A row of dark strips covers the front of a tube laser cutter's bed, and this one closes the stretch beside the loader. From the bed's left end (x) and the floor (z), its neighbours end at x = 4,020 and begin at x = 7,124, the beam's face runs from z = 220 to 520, and a 60 mm wide strut is welded to that face at x = 6,682 with its top at z = 272. The beam has M6 threads at x = 4,080, 5,600 and 7,060, in rows at z = 300 and 470, whose outer pair may be 1.4 mm off pitch; the strip carries no load but gets knocks and dust, and 40 are needed a year.

A flat strip is enough: 2 mm DC01, laser cut and powder coated, 3,100 x 220 mm with 3 mm corners. It leaves 2 mm to each neighbour. Its lower edge lies at z = 275, just 3 mm above the strut, so the strip needs no notch as long as the strut's top edge is left unwelded: a 4 mm fillet there would reach z = 276 and hold the strip off the beam.

The long pitch decides the holes. Round 6.6 mm clearance holes would take up only 0.6 mm between the outer screws, less than the 1.4 mm that the welded beam may be out. All six holes are therefore slots, 9 mm along the bed and 6.6 mm high, which take up 3 mm. The height stays fixed, so the strip still lines up with its neighbours. A button head of 10.5 mm covers the slot when the screw is near its middle.

CAD program (build123d, mm):

```python
"""Infeed band. X starts at the strip's left end, which lies at x = 4,022 on the bed; Z starts at the floor."""

from build123d import *

SKIN = 2
CLEAR = {3: 3.4, 4: 4.5, 5: 5.5, 6: 6.6, 8: 9, 10: 11, 12: 13.5, 14: 15.5, 16: 17.5}  # ISO 273 medium
BED_PART = 3840  # four stock lengths, butt welded in pairs
BED_L = 4 * BED_PART
BAND_Z = (275, 495)
BAND_X = {"nose": (935, 4020), "infeed": (4022, 7122), "joint": (7124, 8250), "outfeed": (9620, BED_L)}
BAND_SCREWS = {"nose": (1100, 2500, 3960), "infeed": (4080, 5600, 7060), "joint": (7200, 8200), "outfeed": (9800, 11650, 13500, 15300)}
BAND_ROWS = (300, 470)
BAND_SLOT = 9  # along the bed, under each screw's head
LIFT_X = (697, 7340, 8020, 14695)
LIFT_Z = 412
LIFT_PLATE = 150
ORIGIN = [(0, 0)]


def both(width, middle=0):
    return middle - width / 2, middle + width / 2


def mid(limits):
    return (limits[0] + limits[1]) / 2


def span(limits):
    return limits[1] - limits[0]


def outline(corners):
    """A polygon; a corner with a third number is rounded to that radius."""
    with BuildSketch() as sketch:
        with BuildLine():
            Polyline([c[:2] for c in corners], close=True)
        make_face()
        for u, v, radius in (c for c in corners if len(c) == 3):
            fillet(sketch.vertices().sort_by_distance((u, v, 0))[0], radius)
    return sketch.sketch


def rect(us, vs, radius=0, at=ORIGIN):
    with BuildSketch() as sketch:
        with Locations([(mid(us) + u, mid(vs) + v) for u, v in at]):
            if radius:
                RectangleRounded(abs(span(us)), abs(span(vs)), radius)
            else:
                Rectangle(abs(span(us)), abs(span(vs)))
    return sketch.sketch


def oblong(length, width, at=ORIGIN):
    with BuildSketch() as sketch:
        with Locations(list(at)):
            SlotOverall(length, width)
    return sketch.sketch


def pad(sketch, axis, limits, mode=Mode.ADD):
    """Extrudes a sketch along an axis between two limits."""
    low, high = sorted(limits)
    plane = {"X": Plane.YZ.offset(low), "Y": Plane.XZ.offset(-high), "Z": Plane.XY.offset(low)}[axis]
    extrude(plane * sketch, amount=high - low, dir=plane.z_dir, mode=mode)


def cut(sketch, axis, limits):
    pad(sketch, axis, limits, Mode.SUBTRACT)


def band(name, corners=None):
    start, end = BAND_X[name]
    pad(outline(corners) if corners else rect((0, end - start), BAND_Z, 3), "Y", (-SKIN, 0))
    cut(oblong(BAND_SLOT, CLEAR[6], [(x - start, z) for x in BAND_SCREWS[name] for z in BAND_ROWS]), "Y", (-SKIN, 0))
    for x in (x for x in LIFT_X if start < x < end):
        cut(rect(both(LIFT_PLATE + 2, x - start), both(LIFT_PLATE + 2, LIFT_Z), 3), "Y", (-SKIN, 0))


with BuildPart() as piece:
    band("infeed")

result = piece.part
```
